- Slides along a helicopter's tail rotor shaft to change the pitch of its blades. It turns with the shaft at 2,533 rpm, so it only slides on it.
- Shaft: plated steel, 19.95 mm across over a length of 110 mm.
- Datum: the middle of a 12 mm thick aluminium arm with a 25 mm bore, which the sleeve carries and which pulls the blades' links.
- A ball bearing, 25 x 37 x 7 mm, sits with its middle 32 mm from there. The actuator works through it, by a yoke that stands still round the bearing. A 37 mm circlip (DIN 472) holds the bearing in the yoke; its groove is 39 mm across and runs from 35.5 to 37.1 mm from the datum.
- Stroke 29 mm; force 400 N, 700 N at peak, both ways. The actuator pulls 59 mm off the shaft's axis.
- Both neighbours are set in retaining compound, and must also be held positively.
- Three a year. Dust and rain.

The danger is jamming, since the actuator pulls 59 mm off the axis. A sleeve binds when it is shorter than twice the friction coefficient times that offset: 2 x 0.15 x 59 = 18 mm. I make it 50 mm long, nearly three times that.

Phosphor bronze runs well on the plated steel shaft even when grease is short, so the sleeve is its own bearing. The 20 mm bore leaves 0.05 mm of play.

It is turned from bar. Both ends are 24.96 mm across, which leaves room for the compound in a 25 mm bore. Between them a 28.5 mm collar, 22.5 mm long, spaces arm and bearing and gives each a shoulder. A circlip groove beyond each one holds it the other way, so neither depends on the compound alone.

The grooves are 23.9 mm across, leaving 1.95 mm of wall.

Ordinary circlips won't do at the bearing. The sleeve's ring turns in the same plane as the yoke's, which stands still: its lugs reach out to about 32.7 mm across, the yoke's reach in to about 28 mm, and they would strike. So I hold the bearing on the sleeve with a spiral retaining ring, which has no lugs, and ask the yoke's designer for another in place of the 37 mm circlip. Both are made for the same grooves and are at most 3.5 mm wide radially. The grooves lie 7.55 mm apart radially, so at least 0.5 mm stays clear. The slider must not be built until the yoke has its spiral ring too: mine may reach out to 30.9 mm across, where the 37 mm circlip's lugs would still strike it.

The part in CadQuery (millimetres):

```python
"""Slider sleeve."""

import cadquery as cq

LEAD_IN, BOND = 0.5, 0.04  # BOND: the play of a seat that is set in retaining compound
CIRCLIPS = {25: (23.9, 1.3)}  # DIN 471 on 25: groove diameter, groove width
YOKE_GAP = 32
SLIDER_CLIPS = ((-6, -1), (YOKE_GAP + 3.5, 1))  # the face that each ring holds, and the side on which it lies: a circlip at the arm, a spiral ring without lugs at the bearing

bottom, top = -10, 40
collar_bottom, collar_top = 6, YOKE_GAP - 3.5
seat_r, collar_r, bore_r = (25 - BOND) / 2, 28.5 / 2, 20 / 2

# The half section (r, z), each free edge broken
sleeve = (
    cq.Workplane("XZ")
    .polyline([
        (bore_r + LEAD_IN, bottom),
        (seat_r - LEAD_IN, bottom),
        (seat_r, bottom + LEAD_IN),
        (seat_r, collar_bottom),
        (collar_r - LEAD_IN, collar_bottom),
        (collar_r, collar_bottom + LEAD_IN),
        (collar_r, collar_top - LEAD_IN),
        (collar_r - LEAD_IN, collar_top),
        (seat_r, collar_top),
        (seat_r, top - LEAD_IN),
        (seat_r - LEAD_IN, top),
        (bore_r + LEAD_IN, top),
        (bore_r, top - LEAD_IN),
        (bore_r, bottom + LEAD_IN),
    ])
    .close()
    .revolve(360, (0, 0, 0), (0, 1, 0))
)

d, width = CIRCLIPS[25]
for face, way in SLIDER_CLIPS:
    groove = (
        cq.Workplane("XY")
        .workplane(offset=min(face, face + way * width))
        .circle(26 / 2)
        .circle(d / 2)
        .extrude(width)
    )
    sleeve = sleeve.cut(groove)

result = sleeve
```
